Design the end of a prosthetic thumb: the part that presses on a handle and meets the index finger in a pinch. It should reach 35 to 45 mm from its hinge. The workshop builds 12 hands a year, one tip in each.

Datum: the hinge axis; x along it, y toward the thumb's back, z along the thumb.
- Hinge: a tongue from x -5 to 0.6, round at 3.3 mm radius, on a 3.04 mm pin that stays fast in the tip.
- Link: x -3.1 to -0.1, with an eye of 2.7 mm radius on a like pin at (y -7.3, z -0.7), also fast in the tip.
- A return spring, 4 mm across at x 2.9, comes up from below and hooks round the hinge pin.
- Travel: 42 degrees back to 46 forward.
- The segment below is 19 mm across, centred at y -5.6, with its rim at z -10, sloping lower in front.
- Loads: about 6 N in a pinch, up to 23 N on the pad when forced open, and 10 N sideways at the end.

Tongue, link and spring all enter from below and swing through 88 degrees, so most of the root is a pocket with a cheek on each side. The tip is 14 mm wide there. The pocket runs from x -5.2 to 5.2, which leaves at least 1.8 mm of cheek on each side to hold the pins.

I cut the pocket in three steps, each only as deep as its part needs: room for the tongue with 0.2 mm on each side, a space for the spring, and a slot that the link's eye sweeps. The rest stays uncut and backs up the pad.

The side view is a smooth curve that leans forward and ends about 37 mm from the hinge, which brings the pad over toward the fingers. Seen from the front the tip narrows from 14 to about 6 mm, so it can pick up small things. Long edges are rounded by 0.8 mm.

It is PETG, printed on its side. Both pin holes are then reamed to 3.0 mm through both cheeks, and the 3.04 mm pins press in.

CAD program (CadQuery, mm):

```python
"""Thumb tip."""

import math
import cadquery as cq

RUN = 0.2  # side play between printed pieces
THUMB_OPEN, THUMB_CLOSED = -30, 36  # bends of the segment below at its own hinge, not of the tip; the pad meets the end of the index at 15
THUMB_ANCHOR, THUMB_JOINT, THUMB_LINK_PIN = (9.4, 0), (11.2, 31), (3.9, 30.3)
THUMB_TONGUE_X, THUMB_TONGUE_R, THUMB_LINK_X, THUMB_SPRING_X = (-5, 0.6), 3.3, -1.6, 2.9
THUMB_PAD = ((2, -3.8), (-2.5, -8), (-6.5, -7), (-11.5, -1.8), (-17, 3.5), (-22, 5.5), (-26.5, 7.5), (-30, 12.5), (-31.2, 21.6))
THUMB_BACK = (THUMB_PAD[-1], (-27, 19.6), (-22, 17), (-13.5, 14.5), (-3.5, 10), (5.8, 1.9))
THUMB_AIM, THUMB_WIDTH = 55, ((16, 7), (26, 6.6), (33, 5.4), (38.5, 2.5))
THUMB_TIP_EDGE, THUMB_TIP_ROUND = 0.8, 1.4
PIN_D = 3
LINK_T = 3
THUMB_EYE_R = 2.7
THUMB_SPRING_D = 4


def turned(point, angle):
    """A point (y, z) after a bend toward the palm."""
    c, s = math.cos(math.radians(angle)), math.sin(math.radians(angle))
    return (point[0] * c - point[1] * s, point[0] * s + point[1] * c)


def plus(a, b, k=1):
    return tuple(p + k * q for p, q in zip(a, b))


def heading(a, b):
    """The bend that lays z from a to b."""
    return math.degrees(math.atan2(a[0] - b[0], b[1] - a[1]))


THUMB_CRANK = plus(THUMB_LINK_PIN, THUMB_JOINT, -1)


def crank_angle(joint, anchor, crank, link):
    reach = math.dist(joint, anchor)
    return heading(joint, anchor) % 360 - math.degrees(math.acos((reach**2 + crank**2 - link**2) / (2 * reach * crank)))


def tip_bend(bend):
    """The tip's bend against the first segment, as the link sets it."""
    return crank_angle(THUMB_JOINT, turned(THUMB_ANCHOR, -bend), math.hypot(*THUMB_CRANK), math.dist(THUMB_ANCHOR, THUMB_LINK_PIN)) - heading((0, 0), THUMB_CRANK)


def round_ends(a, b, r):
    """The parameters at which a round of radius r leaves edge a and meets edge b, both in the YZ plane."""
    u, v = a.paramAt(1), b.paramAt(0)
    turn = a.tangentAt(u, mode="parameter").cross(b.tangentAt(v, mode="parameter")).x
    axis = cq.Vector(math.copysign(r, turn), 0, 0)
    step = 1e-4

    def centre(edge, t):
        return edge.positionAt(t, mode="parameter") + axis.cross(edge.tangentAt(t, mode="parameter"))

    def slope(edge, t):
        return (centre(edge, t + step) - centre(edge, t - step)) * (0.5 / step)

    for _ in range(30):
        gap = centre(b, v) - centre(a, u)
        da, db = slope(a, u), slope(b, v)
        det = da.cross(db).x
        u, v = u + gap.cross(db).x / det, v + gap.cross(da).x / det
    return u, v


def rounded(edges, r):
    """A closed wire of the edges, with a round at each corner."""
    ends = [round_ends(a, b, r) for a, b in zip(edges, edges[1:] + edges[:1])]
    sides = [e.trim(ends[i - 1][1], ends[i][0]) for i, e in enumerate(edges)]
    arcs = [cq.Edge.makeTangentArc(a.endPoint(), a.tangentAt(1), b.startPoint()) for a, b in zip(sides, sides[1:] + sides[:1])]
    return cq.Wire.assembleEdges([e for pair in zip(sides, arcs) for e in pair])


def extrude_both(plane, wire, amount):
    """A wire extruded by amount to each side of its plane."""
    front, back = (cq.Workplane(plane).add(wire).toPending().extrude(d) for d in (amount, -amount))
    return front.union(back)


THUMB_TIP_HOLES = [(0, 0), THUMB_CRANK]

closed, opened = tip_bend(THUMB_CLOSED), tip_bend(THUMB_OPEN)
stem = lambda y, z, bend: turned((y, z), -bend)

pad, back = ([cq.Vector(0, y, z) for y, z in points] for points in (THUMB_PAD, THUMB_BACK))
profile = rounded([cq.Edge.makeSpline(pad), cq.Edge.makeSpline(back), cq.Edge.makeLine(back[-1], pad[0])], THUMB_TIP_ROUND)
tip = extrude_both("YZ", profile, THUMB_WIDTH[0][1])

# it narrows toward its end
aim = cq.Plane(origin=(0, 0, 0), xDir=(-1, 0, 0), normal=(0, *turned((0, 1), THUMB_AIM - 90)))
flank = [(w, s) for s, w in THUMB_WIDTH]
side = (
    cq.Workplane(aim)
    .spline(flank, tangents=((0, 1), (-0.6, 0.8)))
    .lineTo(10, flank[-1][1])
    .lineTo(10, flank[0][1])
    .close()
    .val()
)
tip = tip.cut(extrude_both(aim, side, 20).mirror("YZ", union=True))

flanks = [f for f in tip.faces().vals() if abs(f.normalAt().x) > 0.8]
rims = [
    e
    for f in flanks
    for e in f.Edges()
    if e.BoundingBox().xlen < 6 and sum(any(e.isSame(o) for o in g.Edges()) for g in flanks) == 1
]
tip = tip.newObject(rims).fillet(THUMB_TIP_EDGE)

# room for the tongue
depth = THUMB_TONGUE_X[1] - THUMB_TONGUE_X[0] + 2 * RUN
tip = tip.cut(
    cq.Workplane("YZ", origin=(THUMB_TONGUE_X[0] - RUN, 0, 0))
    .circle(THUMB_TONGUE_R + 0.4)
    .extrude(depth)
    .polyline([stem(-1.4, 0, closed), stem(-1.4, -14, closed), (6, -14), stem(4.8, -14, opened), stem(3.7, 0, opened)])
    .close()
    .extrude(depth)
)

# for the spring
depth = THUMB_SPRING_X + THUMB_SPRING_D / 2 + 0.3 - THUMB_TONGUE_X[1]
tip = tip.cut(
    cq.Workplane("YZ", origin=(THUMB_TONGUE_X[1], 0, 0))
    .circle(THUMB_SPRING_D / 2 + 0.9)
    .extrude(depth)
    .polyline([stem(-2.5, 0, closed + 7), stem(-2.5, -14, closed + 7), (6, -14), stem(2.5, -14, opened), stem(2.5, 0, opened)])
    .close()
    .extrude(depth)
    .moveTo(*plus(THUMB_CRANK, stem(2, 0, closed)))  # open to the link's pin
    .slot2D(4 + PIN_D + 2 * RUN, PIN_D + 2 * RUN, -closed)
    .extrude(depth)
)

# and for the link, open to the spring's room
depth = THUMB_LINK_X - LINK_T / 2 - 0.3 - THUMB_TONGUE_X[1]
tip = tip.cut(
    cq.Workplane("YZ", origin=(THUMB_TONGUE_X[1], 0, 0))
    .moveTo(*THUMB_CRANK)
    .circle(THUMB_EYE_R + 0.5)
    .extrude(depth)
    .polyline([plus(THUMB_CRANK, stem(*p)) for p in ((-2.4, 0, closed), (-2.4, -12, closed), (2.4, -12, opened - 14), (2.4, 0, opened - 14))])
    .close()
    .extrude(depth)
    .polyline([THUMB_CRANK, plus(THUMB_CRANK, (0, 2.2)), (0, 2.2), (0, -2.2)])
    .close()
    .extrude(depth)
)

tip = tip.cut(
    cq.Workplane("YZ", origin=(-THUMB_WIDTH[0][1], 0, 0))
    .pushPoints(THUMB_TIP_HOLES)
    .circle(PIN_D / 2)
    .extrude(2 * THUMB_WIDTH[0][1])
)

result = tip
```
